- Job: hold a micro servo up against the underside of a fixed plate, so that it can carry a small turning robot arm.
- Datum: middle of the servo case, x along its length.
- Servo: case 22.8 × 12.2 mm, hanging down. Ears 32.3 mm long over all, 12.2 wide and 2.5 thick lie against the plate.
- Its flat lead, 3.6 × 1.2 mm, leaves the case's −x end below the ears. The collar must pass over case and lead from below.
- Plate above: M3 threaded holes at (0.8, 9.4) and (−0.8, −9.4).
- Room: 17.5 mm from the ears' underside down to the desk, screw heads included.
- Load: a tipping moment of 0.11 N·m from the arm, in any direction. The plate's own window takes the servo's torque.
- Dry indoor use; 3,000 a year.

The collar is a flat frame, so I cut it by laser from 3 mm acrylic, with no tooling.

The window is 23 × 12.3 mm. At its −x end a notch 5 mm wide and 1.9 mm deep lets the lead through while the collar slides on. The outline is 31.2 × 24.8 mm with 4 mm corners, which puts about 4 mm of collar under each ear.

Two 3.2 mm holes match the plate's staggered threads.

Tipping across the ears' width is the worst case: 0.11 / 0.0122 = 9 N, or 4.5 N at each end of one long side. The weakest section is beside a screw hole, where 3.05 mm of width remains. With a lever of 14.4 mm the stress is 4.5 × 14.4 / (3.05 × 3² / 6) = 14 MPa, against about 70 MPa for acrylic. That leaves room for the screws' own clamping, provided they are stopped once the collar lies flat.

The part in CadQuery (millimetres):

```python
"""Base collar."""

import cadquery as cq

T = 3  # measured for each batch of sheet, which may be 2.8 to 3.2
PLAY = 0.2  # along a servo's case
SNUG = 0.1  # across a servo's case: the plate's window takes its torque, and the collar only keeps it in
CLEAR = 3.2  # an M3 screw turns freely
SERVO_L, SERVO_W = 22.8, 12.2
WINDOW_L, WINDOW_W = SERVO_L + PLAY, SERVO_W + SNUG
COLLAR_R, COLLAR_HOLE = 4, 9.4
BASE_COLLAR_L, BASE_COLLAR_W = 31.2, 24.8
BASE_COLLAR_HOLES = [(0.8, COLLAR_HOLE), (-0.8, -COLLAR_HOLE)]
NOTCH_W, NOTCH_DEPTH = 5, 1.9  # lets the lead through a collar

notch_l = WINDOW_L / 2 + NOTCH_DEPTH

result = (
    cq.Workplane("XY")
    .rect(BASE_COLLAR_L, BASE_COLLAR_W)
    .extrude(T)
    .edges("|Z")
    .fillet(COLLAR_R)
    .cut(cq.Workplane("XY").rect(WINDOW_L, WINDOW_W).extrude(T))
    .cut(cq.Workplane("XY").center(-notch_l / 2, 0).rect(notch_l, NOTCH_W).extrude(T))
    .cut(cq.Workplane("XY").pushPoints(BASE_COLLAR_HOLES).circle(CLEAR / 2).extrude(T))
)
```
